- Internal gear of an 80:1 strain wave reducer; 87 N m at worst, greased, 3,000 a year.
- Heights start at the face that meets the rear cover.
- Flexspline: 160 teeth, 43.6 mm over tips, 42.75 mm at roots, from 0.5 to 9 mm. Its flanks are R0.8 arcs and its crests R0.25. Two lobes lift it by 0.27 mm at the near end and 0.17 mm at the far end; between them it sinks as much.
- Output bearing's inner ring: face at 6.5 mm, with a 47 mm recess 3 mm deep to centre in. M3 threads every 18 degrees on a 54 mm circle.
- Rear cover: a 60 mm bore reaches 2.5 mm over this part.
- This part is fixed before the cover goes on, using the threads at 0, 90, 180 and 270 degrees. Nothing may stand above the cover's face. Bolts pass through at the other sixteen.
- No hobbing machine.

For 80:1 the ring needs two teeth more than the flexspline, so 162. They are broached right through the 9 mm length, which lets the tool pass. The blank is turned from 42CrMo4 tube at 35 HRC.

Tips stand at 43.5 mm. Where the flexspline sinks least, its tips still clear them by 0.12 mm. Roots at 44.45 mm leave 0.16 mm over the highest lobe. The flanks are R0.8 arcs too.

The body is 59.97 mm across and 6.5 mm thick. A ground spigot, 46.97 mm across and 2.5 mm high, centres it in the recess without bottoming.

Four cap screws hold it, with their heads in pockets 6 mm wide and 3.8 mm deep, which leaves 2.7 mm under each head. The pockets are open at the rim: on a 54 mm circle a closed one would reach 60 mm and leave no wall. Sixteen 3.5 mm holes pass the other bolts.

CAD program (build123d, mm):

```python
"""Circular spline."""

import math
from build123d import *

EDGE = 0.3
HOLE_EDGE = 0.2
PILOT_PLAY = 0.03  # comes off the spigots
BOLT_HOLE_D = 3.5
INNER_PCD, INNER_PLACES, SPLINE_SCREWS = 54, 20, 4
INNER_ANGLES = [k * 360 / INNER_PLACES for k in range(INNER_PLACES)]
SPLINE_SCREW_ANGLES = INNER_ANGLES[:: INNER_PLACES // SPLINE_SCREWS]
INNER_BOLT_ANGLES = [a for a in INNER_ANGLES if a not in SPLINE_SCREW_ANGLES]
RING_TEETH = 162
FLANK_R, CREST_R = 0.8, 0.25  # on both gears; root, flank and crest run into each other
RING_FLANK_SLOPES = (6, 29)
CREST_SLOPE = 55  # the crest's arc ends just beyond the blank
RING_TIP_D = 43.5
RING_ROOT_D = 44.45
RING_ROOT_R = 0.1
RING_FORM = (RING_TEETH, RING_ROOT_D, RING_ROOT_R, RING_FLANK_SLOPES, -1)
SPLINE_D, SPLINE_T = 60, 6.5
SPIGOT_D, SPIGOT_H = 47, 2.5
NOTCH_W, NOTCH_DEPTH = 6, 3.8
SPLINE_SECTION = [
    (RING_TIP_D, 0, chamfer, EDGE),
    (SPLINE_D - PILOT_PLAY, 0, chamfer, EDGE),
    (SPLINE_D - PILOT_PLAY, SPLINE_T, chamfer, EDGE),
    (SPIGOT_D - PILOT_PLAY, SPLINE_T),
    (SPIGOT_D - PILOT_PLAY, SPLINE_T + SPIGOT_H, chamfer, EDGE),
    (RING_TIP_D, SPLINE_T + SPIGOT_H, chamfer, EDGE),
]


def half_section(corners):
    """The sketch of a turned piece, right of its axis."""
    with BuildSketch(Plane.XZ) as sketch:
        with BuildLine():
            Polyline(*[(d / 2, z) for d, z, *_ in corners], close=True)
        make_face()
        for d, z, *edge in corners:
            if edge:
                break_edge, size = edge
                break_edge(sketch.vertices().sort_by_distance((d / 2, z, 0))[0], size)
    return sketch.sketch


def polar(radius, angle):
    return radius * math.cos(math.radians(angle)), radius * math.sin(math.radians(angle))


def circle_of(count, first=0):
    return [first + k * 360 / count for k in range(count)]


def on_face(pcd, angles, z, up=True):
    """Places on a bolt circle, looking out of the face at height z."""
    return [Location((*polar(pcd / 2, a), z), (0 if up else 180, 0, 0)) for a in angles]


def tooth_edges(teeth, root_d, root_r, flank_slopes, way):
    """One pitch, from the tip of a tooth on +X: land, crest, flank, root, flank and crest. way is 1 for outer teeth and -1 for inner."""
    pitch = 360 / teeth
    normals = [Vector(way * math.sin(a), math.cos(a)) for a in map(math.radians, (*flank_slopes, CREST_SLOPE))]
    foot = Vector(polar(root_d / 2 + way * root_r, pitch / 2)) - normals[0] * root_r
    side = [foot]
    for radius, first, last in zip((FLANK_R, CREST_R), normals, normals[1:]):
        centre = side[-1] - first * radius
        side += [centre + (first + last).normalized() * radius, centre + last * radius]
    tip = side[-1]
    points = [*reversed(side), polar(root_d / 2, pitch / 2), *(Vector(p.X, -p.Y).rotate(Axis.Z, pitch) for p in side)]
    return [Edge.make_line((tip.X, -tip.Y), tip), *(Edge.make_three_point_arc(*points[k : k + 3]) for k in range(0, len(points) - 1, 2))]


def tooth_angles(form):
    """An outer gear has a tooth on +X, and an inner gear a gap."""
    teeth, *_, way = form
    return circle_of(teeth, 0 if way > 0 else 180 / teeth)


def toothed_outline(form):
    """The outline of an outer gear, or the opening of an inner one."""
    edges = tooth_edges(*form)
    return Face(Wire([edge.rotate(Axis.Z, a) for a in tooth_angles(form) for edge in edges]))


with BuildPart() as spline:
    revolve(half_section(SPLINE_SECTION), Axis.Z)
    # Open pockets for the heads of the four holding screws
    with BuildSketch():
        with PolarLocations((INNER_PCD + NOTCH_W) / 2, SPLINE_SCREWS):
            SlotCenterToCenter(NOTCH_W, NOTCH_W)
    extrude(amount=NOTCH_DEPTH, mode=Mode.SUBTRACT)
    with Locations(*on_face(INNER_PCD, SPLINE_SCREW_ANGLES, SPLINE_T)):
        Hole(BOLT_HOLE_D / 2, SPLINE_T)
    with Locations(*on_face(INNER_PCD, INNER_BOLT_ANGLES, 0, up=False)):
        CounterSinkHole(BOLT_HOLE_D / 2, BOLT_HOLE_D / 2 + HOLE_EDGE, SPLINE_T, 90)
    # Internal teeth
    extrude(toothed_outline(RING_FORM), SPLINE_T + SPIGOT_H, dir=(0, 0, 1), mode=Mode.SUBTRACT)

result = spline.part
```
